At a robot's elbow, a rocking plate links two levelling rods, so that the tool stays level while the arm moves. Any error in the pins' places tilts the tool.

- Datum: the elbow axis; x to the rear, y up, in mm.
- The plate is carried by a bearing hub with a spigot of 74 diameter, 20 long.
- Rod pins of 20 diameter at (-160, 150) and (200, 100).
- A retaining ring, 106 across, closes the bearing on the plate's outer face, with six M6 screws on a 90 circle.
- Each rod pulls or pushes with up to 2 kN.
- It swings in the open, where hands reach it during service.
- 80 a year, dry hall.

The pins' places matter most, so both pin bores sit in one flat plate. I laser-cut it from 20 mm S235, which equals the spigot's length, so hub and plate end flush under the retaining ring. The hub goes into a 74.2 mm hole and is welded.

After welding, the two 20 mm pin bores are drilled and reamed in one jig, centred on the hub's bearing seats, so the weld's pull doesn't move them. The thickness also gives each pin a bore as long as its diameter.

The outline is drawn with arcs: 54 mm radius round the hub, 30 mm round each pin, and hollow flanks between. A window between the pins takes out metal. The six M6 threads are 13 mm deep and blind, and both faces' edges are chamfered for the hands.

CAD program (OpenSCAD, mm):

```openscad
// Elbow plate. The edges of outline and window are chamfered by 0.4 on both faces; drawn square

$fn = 96;
eps = 0.01;

WELD_GAP = 0.2;  // round a boss in a laser-cut hole
LEAD_IN = 0.5;
REAR_CRANK = [200, 100];  // the levelling rods' pins, from their pivots
FRONT_CRANK = [-160, 150];
ELBOW_PLATE_T = 20;
ELBOW_R = 54;
ELBOW_EAR = 30;
ELBOW_SADDLE = [4, 104];
ELBOW_REAR_FLANK = [112, 24];
ELBOW_FRONT_FLANK = [-92, 64];
ELBOW_WINDOW = [[-78, 90], [-36, 56], [30, 58], [58, 32], [128, 80]];
ELBOW_WINDOW_R = 5;
ELBOW_SPIGOT = 74;
PIN_D = 20;

function polar(r, angle, about = [0, 0]) = about + r * [cos(angle), sin(angle)];

function ring(d, count, start = 0) =
    [for (k = [0 : count - 1]) polar(d / 2, start + 360 * k / count)];

// Points of the arc from a through b to c, without c itself
function three_point_arc(a, b, c, n = 96) =
    let (
        u = b - a,
        v = c - a,
        to_centre = [v.y * (u * u) - u.y * (v * v), u.x * (v * v) - v.x * (u * u)] / (2 * cross(u, v)),
        start = atan2(-to_centre.y, -to_centre.x),
        sweep = 2 * atan2(cross(u, c - b), u * (c - b))
    )
    [for (k = [0 : n - 1]) polar(norm(to_centre), start + sweep * k / n, a + to_centre)];

RETAINER_HOLES = ring(90, 6);

hub = [for (a = [200, 260, 312]) polar(ELBOW_R, a)];
rear = [for (a = [-58, 30, 112]) polar(ELBOW_EAR, a, REAR_CRANK)];
front = [for (a = [60, 150, 232]) polar(ELBOW_EAR, a, FRONT_CRANK)];

// The holes go down from z = 0
module tapped(m, depth, pitch) {
    core_r = (m - pitch) / 2;
    core_depth = depth + 3 * pitch;  // how deep a blind hole is drilled under its thread
    rotate_extrude()
        polygon([
            [0, eps],
            [m / 2, eps],
            [m / 2, -depth],
            [core_r, -depth],
            [core_r, -core_depth],
            [0, -core_depth - core_r / tan(59)]
        ]);
}

module reamed(d, depth) {
    rotate_extrude()
        polygon([
            [0, eps],
            [d / 2 + LEAD_IN + eps, eps],
            [d / 2, -LEAD_IN],
            [d / 2, -depth - eps],
            [0, -depth - eps]
        ]);
}

module outline() {
    polygon([
        for (arc = [
            hub,
            [hub[2], ELBOW_REAR_FLANK, rear[0]],
            rear,
            [rear[2], ELBOW_SADDLE, front[0]],
            front,
            [front[2], ELBOW_FRONT_FLANK, hub[0]]
        ])
            each three_point_arc(arc[0], arc[1], arc[2])
    ]);
}

// Inner and outer corners are both rounded
module window() {
    offset(r = ELBOW_WINDOW_R)
        offset(r = -2 * ELBOW_WINDOW_R)
            offset(delta = ELBOW_WINDOW_R)
                polygon(ELBOW_WINDOW);
}

difference() {
    linear_extrude(ELBOW_PLATE_T) outline();

    translate([0, 0, -eps]) {
        linear_extrude(ELBOW_PLATE_T + 2 * eps) window();
        cylinder(h = ELBOW_PLATE_T + 2 * eps, d = ELBOW_SPIGOT + WELD_GAP);
    }

    translate([0, 0, ELBOW_PLATE_T]) {
        for (p = [FRONT_CRANK, REAR_CRANK])
            translate(p) reamed(PIN_D, ELBOW_PLATE_T);
        for (p = RETAINER_HOLES)
            translate(p) tapped(6, 13, pitch = 1);
    }
}
```
